A track tensioner pushes against this part, which closes the end of a level square tube, 63.5 mm outside with 4.76 mm walls. The tube lies on a beam 76.2 mm wide, which runs on beneath this part. Seen from outside and measured from the tube's axis, an M24 screw passes 1.14 mm to the right and 1.14 mm below. Its 36 mm collar bears on the inner face with up to 12.8 kN, which pushes the part off the tube. A lock nut 21.5 mm thick clamps it from outside, on a thread that ends 40 mm from the collar. When the wheel strikes a kerb, the screw also brings an estimated 350 N·m and 5 kN across. Water that enters the tube must drain here. The firm builds 200 machines a year with two each, so 400 parts.

The screw tries to push this plate off, so the weld round its edge holds everything. I make it 57.5 mm square, which leaves a 3 mm land on the tube's end for a fillet weld. Over about 208 mm of weld with a 2.1 mm throat, 12.8 kN gives 29 MPa; the kerb's moment brings the worst side to about 80 MPa. The beam lies only 3 mm below the plate's lower edge, too close for a welding torch, so the plate must be welded to the tube before the tube goes onto the beam.

S355 plate, 12.7 mm thick, is stiff enough. Taken as a strip across the tube, with 19 mm from the weld to the middle of half the collar's push, 6.4 kN × 19 mm over 874 mm³ is 139 MPa. The kerb roughly doubles that, to about 280 MPa, and S355 yields at 355 MPa. The lock nut then ends 34 mm from the collar, still on its thread.

The outline is laser-cut, with 6 mm corners so that the weld can run round. The 25 mm hole sits off centre to match the screw. A notch in the lower edge, 12 mm wide and 6 mm deep, reaches from below the tube's floor to 4 mm above it and lets water out.

CAD program (FreeCAD, mm):

```python
"""Thrust plate. Closes the square tube; water leaves it by the notch."""

import FreeCAD as App
import Part
from FreeCAD import Vector

CROSS = 63.5
PLATE = 12.7
CAP_LAND, CAP_R = 3, 6
NOTCH_W = 12
NOTCH_H = 6
M24_CLEAR = 25
STRIP_T = 2.28
STEM_OFF = STRIP_T / 2  # the screw passes so far to the right of the tube's axis and below it


def rounded_plate(width, depth, radius, y=0):
    box = Part.makeBox(width, depth, PLATE, Vector(-width / 2, y - depth / 2, 0))
    upright = [e for e in box.Edges if abs(e.CenterOfMass.z - PLATE / 2) < 0.001]
    return box.makeFillet(radius, upright)


side = CROSS - 2 * CAP_LAND
plate = rounded_plate(side, side, CAP_R)
hole = Part.makeCylinder(M24_CLEAR / 2, PLATE, Vector(STEM_OFF, -STEM_OFF, 0))
notch = rounded_plate(NOTCH_W, 2 * NOTCH_H, NOTCH_H / 2, -side / 2)

result = plate.cut(hole).cut(notch)
Part.show(result)
```
